- The visible front of a packaging machine's cabinet, 950 mm wide and 535 mm high, with the control panel's seat.
- Datum: middle of the lower edge, on the outer face.
- Lower frame rail: its face lies 3 mm behind the datum face, with 8.5 mm holes at ±115 and ±345 mm, 46 mm up, for M6 weld studs on the skin's back.
- Upper rail: its top is 534 mm up, with M5 threads at 0 and ±453 mm, 14 mm back. A strip stands on it from 22 mm back.
- Side skins begin 40.5 mm back.
- Control panel: centre 178 mm right and 327 mm up. Its flange is 378 × 178 mm, on a foam gasket; the body behind is 340 × 138 mm. Eight M5 screws sit in two rows of four, 118.5 mm apart, the rows 157 mm apart.
- Wiped daily, with salt and meat juice about; no load but hands.
- Yearly number: 600.

A large, thin front that people lean on and wipe must not drum. I use 1 mm stainless steel 304 and stiffen it with a pressed band, a closed frame 30 mm wide and 2 mm deep near the edges. A brake cannot fold a closed ring, so the sheet is pressed. The same stroke forms the panel's seat and turns all four edges.

The band has a second use. Sheet and depth add up to 1 + 2 = 3 mm, so its back lies on the lower rail where the skin is fixed. Four M6 × 12 studs, welded to the band's back, go through the rail's holes and take nuts. They are parts of their own and not in the program.

The panel's seat is also 2 mm deep, with a flat floor of 382 × 182 mm for the gasket. A 346 × 142 mm window clears the panel's body by 2 to 3 mm. Eight 6.4 mm holes take clinch nuts, since 1 mm sheet is too thin to tap.

The sides return 40 mm, to within 0.5 mm of the side skins. The top lip is 20 mm deep, enough for its three screws and 2 mm short of the strip behind.

The part in CadQuery (millimetres):

```python
"""Front skin."""

import math
import cadquery as cq

CABINET_W, CABINET_FRONT = 950, -270
SKIN_Z, SKIN_H, SKIN_R = 115, 535, 12
SKIN = 1
SKIN_RETURN = 40
SKIN_LIP = 10
SKIN_TOP_LIP = 20
WINDOW_R = 6
BAND, BAND_W, BAND_DEPTH = (853, 472), 30, 2
BAND_R = (28, 14)
TOP_SCREW_XS, TOP_SCREW_Y = (-453, 0, 453), -256
PANEL_X, PANEL_Z = 178, 442
BEZEL = (378, 178)
BEZEL_R = 14
BEZEL_SEAT_GAP = 3
BEZEL_SCREW_PITCH = (118.5, 157)
PANEL_WINDOW = (346, 142)
M5 = (5, 0.8)  # ISO 261
CLEARANCE = {M5: 5.5}  # ISO 273
CLINCH_HOLE_D = 6.4


def rounded(width, height, radius):
    return cq.Sketch().rect(width, height).vertices().fillet(radius)


def skin_lip(length, depth):
    """The inward fold along a skin's lower edge."""
    bend = 2 * SKIN
    return (
        cq.Workplane("YZ", origin=(-length / 2, 0, 0))
        .moveTo(0, SKIN_LIP)
        .lineTo(0, bend)
        .tangentArcPoint((bend, 0), relative=False)
        .lineTo(depth, 0)
        .lineTo(depth, SKIN)
        .lineTo(bend, SKIN)
        .tangentArcPoint((SKIN, bend), relative=False)
        .lineTo(SKIN, SKIN_LIP)
        .close()
        .extrude(length)
    )


def skin_wall():
    """The front with its two side returns."""
    half = CABINET_W / 2
    return (
        cq.Workplane("XY", origin=(0, 0, 2 * SKIN))
        .moveTo(-half, SKIN_RETURN)
        .lineTo(-half, SKIN_R)
        .tangentArcPoint((SKIN_R - half, 0), relative=False)
        .lineTo(half - SKIN_R, 0)
        .tangentArcPoint((half, SKIN_R), relative=False)
        .lineTo(half, SKIN_RETURN)
        .lineTo(half - SKIN, SKIN_RETURN)
        .lineTo(half - SKIN, SKIN_R)
        .tangentArcPoint((half - SKIN_R, SKIN), relative=False)
        .lineTo(SKIN_R - half, SKIN)
        .tangentArcPoint((SKIN - half, SKIN_R), relative=False)
        .lineTo(SKIN - half, SKIN_RETURN)
        .close()
        .extrude(SKIN_H - 4 * SKIN)
    )


def pressed(width, height, radius, origin, flare):
    """A rounded block from origin inward, its sides flaring by the given amount over the band's depth."""
    outer = rounded(width, height, radius)
    inner = rounded(width + 2 * flare, height + 2 * flare, radius + flare)
    return (
        cq.Workplane("XZ", origin=origin)
        .placeSketch(outer, inner.moved(cq.Location((0, 0, -BAND_DEPTH))))
        .loft(ruled=True)
    )


def front_pressing(y):
    """The band and the bezel's seat, pressed inward from the face at y with walls at 45 degrees."""
    grow = y * math.tan(math.radians(22.5))
    middle, wider = (0, y, SKIN_H / 2), BAND_DEPTH + 2 * grow
    band = pressed(*(s + wider for s in BAND), BAND_R[0] + wider / 2, middle, -BAND_DEPTH)
    island = pressed(
        *(s - 2 * BAND_W - BAND_DEPTH - 2 * grow for s in BAND), BAND_R[1] - BAND_DEPTH - grow, middle, BAND_DEPTH
    )
    seat = pressed(
        *(s + 2 * BEZEL_SEAT_GAP + wider for s in BEZEL),
        BEZEL_R + BEZEL_SEAT_GAP + wider / 2,
        (PANEL_X, y, PANEL_Z - SKIN_Z),
        -BAND_DEPTH,
    )
    return band.cut(island).union(seat)


lip_length = CABINET_W - 2 * (SKIN_R + SKIN)
panel = cq.Workplane("XZ", origin=(PANEL_X, 0, PANEL_Z - SKIN_Z))
window = panel.placeSketch(rounded(*PANEL_WINDOW, WINDOW_R)).extrude(-SKIN_LIP)
bezel_screws = panel.rarray(*BEZEL_SCREW_PITCH, 4, 2).circle(CLINCH_HOLE_D / 2).extrude(-SKIN_LIP)
top_screws = (
    cq.Workplane("XY", origin=(0, 0, SKIN_H))
    .pushPoints([(x, TOP_SCREW_Y - CABINET_FRONT) for x in TOP_SCREW_XS])
    .circle(CLEARANCE[M5] / 2)
    .extrude(-SKIN)
)

result = (
    skin_wall()
    .union(skin_lip(lip_length, SKIN_LIP))
    .union(skin_lip(lip_length, SKIN_TOP_LIP).mirror("XY").translate((0, 0, SKIN_H)))
    .union(front_pressing(SKIN))
    .cut(front_pressing(0))
    .cut(window)
    .cut(bezel_screws)
    .cut(top_screws)
)
```
